- Closes one end of a pool robot's brush roller, carries it on a bearing, and takes its drive from a toothed track.
- Datum: the end face of the roller's tube; z outward.
- Tube: 55 mm outside, 50 mm bore. Inside it, opposite each other, are two ports for 3.5 mm thread-forming screws, 21 mm from the axis. With their backing they are 10.8 mm wide.
- Track: 26 mm wide, from z 12 to 38; band 3 mm; pitch 11 mm; teeth 5.2 mm wide at the root, 3.2 at the tip, 3.5 high at the outer edge, and 0.25 mm narrower a side at the inner one, by a draft of 0.55°. The ratio asks for 18 teeth.
- Bearing: 28 mm outside, 7 mm wide, inner face at z 30, pushed in from outside.
- Torque: 3.5 N m rated, 5.9 N m peak, at 56 rpm.
- Always in pool water, no grease. The tube must flood and drain.
- 120,000 a year.

This piece joins a tube, a track and a bearing on one axis, so it is best made in one shot. Acetal runs well against the track in water and is springy enough for a snap fit.

An 8 mm spigot leads it into the tube with about 0.5 mm of play all round; the two screws, with 0.2 mm in their holes, centre it. Two recesses in the spigot straddle the tube's ports with 0.3 to 0.4 mm of play, and back up the screws if these should give. At the peak the screws take 5.9 / (2 × 0.021) = 140 N each.

The drum has 18 grooves whose draft follows that of the teeth, with 0.5 mm of play at each flank, and a flange on the brush side that keeps the track in line. The bearing's seat is 0.08 mm tight, and a 0.3 mm bead snaps in front of it.

Solid, the drum would be far too thick to mould. A ring-shaped pocket with six ribs hollows it down to a 3 mm web. Four 3.6 mm holes in that web flood and drain the tube. They reach only 21.6 mm from the axis, so a level roller at rest keeps 3 to 13 mm of water, at most 0.12 litres; tipped on end, it empties. The tube must drain, so that is a miss: the web needs four more such holes, on the same circle, 18° to either side of each screw. They clear ribs and screw heads by over 1 mm, and leave 3 to 6 mm of water, at most 0.04 litres.

The part in build123d (millimetres):

```python
"""Roller end. z = 0 is the end of the tube. Its spigot leads it in, and two screws centre and hold it there; the drum carries the track."""

import math
from build123d import *

DRAFT = 0.7
CLEAR = {2.9: 3.2, 3.5: 3.9, 4.2: 4.6, 4.8: 5.3}
BRUSH_L = 322
TUBE_R, TUBE_BORE_R, PORT_AT, PORT_R, PORT_W = 27.5, 25, 21, 3.4, 10.8  # the tube and its screw ports
FLOOD_D, FLOOD_AT = 3.6, 19.8  # holes in the roller ends that flood the tube
TRACK_X = 173
TRACK_W = 26
BAND = 3
TOOTH, PITCH, ROLLER_TEETH, PULLEY_TEETH = (5.2, 3.2, 3.5), 11, 18, 14  # a tooth has root, tip and height
ROLLER_R, PULLEY_R = (n * PITCH / 2 / math.pi for n in (ROLLER_TEETH, PULLEY_TEETH))  # pitch radii
WET_D = 28
WET_W = 7
ROLLER_BEARING_X = 191
END_WEB, TIGHT, BEAD = 3, 0.08, 0.3  # floor of a roller end; interference of a bearing in plastic, and the bead that it snaps behind
WAYS = {"+X": (1, 0, 0), "-X": (-1, 0, 0), "+Y": (0, 1, 0), "-Y": (0, -1, 0), "+Z": (0, 0, 1), "-Z": (0, 0, -1)}
CUT = Mode.SUBTRACT


def tan(degrees):
    return math.tan(math.radians(degrees))


def peg(at, way, d, length, draft=DRAFT):
    """A boss or cored hole, d across at its root, that narrows along its way."""
    plane, tip = Plane(at, z_dir=WAYS.get(way, way)), d / 2 - length * tan(draft)
    return Solid.make_cone(d / 2, tip, length, plane) if draft else Solid.make_cylinder(d / 2, length, plane)


def block(xs, ys, zs, way=None, draft=DRAFT):
    """A rib or pocket between these limits; with a way, it narrows along it."""
    spans = [sorted(s) for s in (xs, ys, zs)]
    if not way:
        return Solid.make_box(*(b - a for a, b in spans), Plane(tuple(a for a, _ in spans)))
    middle, half = Vector(*((a + b) / 2 for a, b in spans)), Vector(*((b - a) / 2 for a, b in spans))
    out = Vector(WAYS[way])
    length = 2 * abs(half.dot(out))
    plane = Plane(middle - out * length / 2, (0, 1, 0) if "X" in way else (1, 0, 0), out)
    return drawn(plane, oblong(2 * abs(half.dot(plane.x_dir)), 2 * abs(half.dot(plane.y_dir))), length, draft)


def oblong(w, h, r=0, at=(0, 0)):
    """Corners (u, v, radius) of a rectangle, anticlockwise."""
    return [(at[0] + a * w / 2, at[1] + b * h / 2, r) for a, b in ((1, -1), (1, 1), (-1, 1), (-1, -1))]


def inset(corners, by):
    """Anticlockwise corners moved inward, all edges alike or each edge (from its corner to the next) by its own amount."""
    by, out = by if isinstance(by, list) else [by] * len(corners), []
    for k, (u, v, r) in enumerate(corners):
        before, after = corners[k - 1], corners[(k + 1) % len(corners)]
        a, b = Vector(u - before[0], v - before[1]).normalized(), Vector(after[0] - u, after[1] - v).normalized()
        turn = a.cross(b).Z
        p = Vector(u, v) + (b * by[k - 1] - a * by[k]) / turn
        out.append((p.X, p.Y, r and max(r - math.copysign(1, turn) * (by[k - 1] + by[k]) / 2, 0.3)))
    return out


def contour(plane, corners):
    """The closed line through corners (u, v, radius) on a plane."""
    spots, bends, edges = [Vector(c[0], c[1]) for c in corners], [], []
    for k, (p, corner) in enumerate(zip(spots, corners)):
        a, b = (spots[k - 1] - p).normalized(), (spots[(k + 1) % len(spots)] - p).normalized()
        half, r = math.radians(a.get_angle(b)) / 2, corner[2]
        bends.append((p + a * (r / math.tan(half)), p + (a + b).normalized() * (r / math.sin(half) - r), p + b * (r / math.tan(half))))
    for (start, middle, end), following in zip(bends, bends[1:] + bends[:1]):
        if (start - end).length > 1e-6:
            edges.append(Edge.make_three_point_arc(start, middle, end))
        if (following[0] - end).length > 1e-6:
            edges.append(Edge.make_line(end, following[0]))
    return plane.from_local_coords(Wire(edges))


def drawn(plane, corners, length, draft=DRAFT):
    """Corners extruded from a plane along its normal (against it, if length is negative), narrowing by the draft."""
    if not draft:
        return Solid.extrude(Face(contour(plane, corners)), plane.z_dir * length)
    return Solid.make_loft([contour(plane, corners), contour(plane.offset(length), inset(corners, abs(length) * tan(draft)))], ruled=True)


def turned(points):
    """Points (radius, z) revolved about z."""
    return Solid.revolve(Face(Wire.make_polygon([(r, 0, z) for r, z in points])), 360, Axis.Z)


def ring_of(shape, count, start=0):
    return [shape.rotate(Axis.Z, start + 360 * k / count) for k in range(count)]


def both_ends(*shapes):
    """Each shape, and its mirror image across the plane y = 0."""
    return [*shapes, *(s.mirror(Plane.XZ) for s in shapes)]


def level(z):
    return Plane.XY.offset(z)


def tooth_corners(play, back, root):
    """A tooth that points along -y from its root line, and reaches back behind it."""
    wide, tip, high = TOOTH
    flare = (wide - tip) / 2 / high
    return [(-wide / 2 - play - back * flare, root + back, 0), (-tip / 2 - play, root - high - play, 0), (tip / 2 + play, root - high - play, 0), (wide / 2 + play + back * flare, root + back, 0)]


def toothed_drum(pitch_r, teeth, z):
    """The seat of the track, from z on, with a groove at +x."""
    r = pitch_r - BAND / 2
    groove = drawn(level(z), tooth_corners(0.3, 1, r), TRACK_W, -0.55).rotate(Axis.Z, -90)
    return peg((0, 0, z), "+Z", 2 * r, TRACK_W, 0.55).cut(*ring_of(groove, teeth))


def wet_seat(z):
    """Half the section of the pocket for a wet bearing, from its mouth inward: a lead-in, the bead, the seat, and the shoulder at z."""
    r, top = (WET_D - TIGHT) / 2, z + WET_W
    return [(r + 0.2, top + 1), (r - BEAD, top + 0.3), (r - BEAD, top + 0.15), (r, top - 0.05), (r, z), (r - 1.6, z)]


drum, seat, plug = TRACK_X - BRUSH_L / 2, ROLLER_BEARING_X - BRUSH_L / 2, 8
top, r, neck = drum + TRACK_W, TUBE_BORE_R, TUBE_R + 1.2
with BuildPart() as end:
    add(toothed_drum(ROLLER_R, ROLLER_TEETH, drum))
    add(turned([(0, -plug), (r - 1.1, -plug), (r - 0.6, -plug + 1), (r - 0.45, 0), (neck, 0), (neck + 0.2, drum - 2.8), (ROLLER_R + 1, drum - 2.8), (ROLLER_R + 1, drum), (0, drum)]))
    add([turned([(17.2, END_WEB), (24, END_WEB), (24.4, top), (16.5, top)]), *both_ends(peg((0, PORT_AT, END_WEB), "+Z", 7.1, top - END_WEB, -0.55))], mode=CUT)
    add(turned([(0, -plug), (r - 3, -plug), (r - 3.2, 0), (14.3, 0), (13.8, seat - 2.5), (WET_D / 2 - 1.6, seat - 2.5), *wet_seat(seat)[::-1], (0, top)]), mode=CUT)
    add(ring_of(block((15.5, 25.2), (-1.1, 1.1), (2, top - 12), "+Z"), 6))
    add(both_ends(block((-PORT_W / 2 - 0.4, PORT_W / 2 + 0.4), (PORT_AT - PORT_R, r + 1), (-plug, 0), "+Z"), peg((0, PORT_AT, 0), "+Z", CLEAR[3.5], END_WEB, 0)), mode=CUT)
    add(both_ends(*ring_of(peg((FLOOD_AT, 0, 0), "+Z", FLOOD_D, END_WEB, 0), 2, 30)), mode=CUT)

result = end.part
```
